Between a robot's standard tool flange and the square block that carries a sheet gripper, an adapter is needed. Heights are from the flange's front face.

- Flange: a 63 mm pilot that stands 6 mm proud, four M6 threads 10 mm deep on a 50 mm circle at 45°, and a 6 mm pin at (0, 25) mm.
- Block: 80 mm square with a closed, flat face. Four M6 screws at (±28, ±28) mm come through it and reach 9 mm beyond that face.
- A knock on the gripper tilts the joint with 46 N m.
- The gripper must return to the same place after removal.
- Number a year: 1,000.

Two screw patterns have to pass each other: the flange's at 25 mm radius and the block's at 39.6 mm. A turned disc of 6061, 100 mm across, has room for both. A recess of 63.06 mm centres it on the pilot, and the pin fixes its angle. The recess is 5 mm deep against the pilot's 6 mm, so the disc seats on the pilot's face and its rim stays 1 mm clear.

Above the pilot the disc is 14 mm thick. The flange's screws sit in 6.4 mm deep counterbores, which puts their 6 mm heads below the block's flat face. The knock loads a screw most when it tilts the disc straight away from it: by 46 / (2 × 0.025) = 920 N, little for M6. The block's M6 threads lie outside the recess, in the full 19 mm. A 24 mm hole runs through the middle, and the disc is anodised.

The block covers the flange's screws, so the gripper comes off at the block's four, whose 6.6 mm holes alone would let it shift by 0.3 mm or turn by 0.4°. Two 4 mm dowel pins (m6, 16 mm long) therefore place the block, at (34, 17) and (-34, 17) mm, both on one side of the middle so that it fits one way only. They are pressed in 11 mm deep and stand 5 mm proud. Their holes are 12 mm deep and reamed to 3.99 mm after anodising, so that the pins stay in the disc when the block comes off.

The block's designer is asked for a hole reamed to 4.02 mm for the first pin and, for the other, a slot 4.02 mm wide and 6 mm long that points at it, both 6 mm deep. That leaves 0.01 to 0.02 mm of play. The gripper's plate, which the same four screws hold on the block, needs two such pins as well, with a hole and a slot of the same widths; these are asked of the gripper's designer. Only with both pairs does the gripper return to the same place.

CAD program (CadQuery, mm):

```python
"""Tool adapter."""

import cadquery as cq

CLEARANCE = {2.5: 2.9, 3: 3.4, 4: 4.5, 5: 5.5, 6: 6.6, 12: 13.5}
COUNTERBORE = {4: 8, 5: 10, 6: 11}
LEAD_IN = 0.5
ISO_PILOT = 63
ISO_PCD = 50
ISO_M = 6
ADAPTER_D, ADAPTER_T, ADAPTER_RECESS, BLOCK_SCREWS = 100, 14, 5, 56
BLOCK_DOWEL, BLOCK_DOWEL_DEPTH = 3.99, 12  # reamed under size: the 4 mm pins stay in the disc when the block comes off

ISO_PIN = [(0, ISO_PCD / 2)]


def tool_adapter_sections():
    c, r, recess = LEAD_IN, ADAPTER_D / 2, ISO_PILOT / 2 + 0.03
    outside = [(r - 1, -ADAPTER_RECESS), (r, 1 - ADAPTER_RECESS), (r, ADAPTER_T - 1), (r - 1, ADAPTER_T)]
    return outside, [(recess + c, -ADAPTER_RECESS), (recess, c - ADAPTER_RECESS), (recess, 0), (12, 0), (12, ADAPTER_T)]


BLOCK_DOWEL_SPOTS = [(34, 17), (-34, 17)]  # both on one side of the middle: the block fits one way only

outside, inside = tool_adapter_sections()
adapter = (
    cq.Workplane("XZ")
    .polyline(outside + inside[::-1])
    .close()
    .revolve(360, (0, 0), (0, 1))
)

result = (
    adapter.faces(">Z")
    .workplane(origin=(0, 0, ADAPTER_T))
    .polarArray(ISO_PCD / 2, 45, 360, 4)
    .cboreHole(CLEARANCE[ISO_M], COUNTERBORE[ISO_M], ISO_M + 0.4)
    .pushPoints(ISO_PIN)
    .hole(ISO_M, ADAPTER_T)
    .rarray(BLOCK_SCREWS, BLOCK_SCREWS, 2, 2)
    .hole(6)
    .pushPoints(BLOCK_DOWEL_SPOTS)
    .hole(BLOCK_DOWEL, BLOCK_DOWEL_DEPTH)
)
```
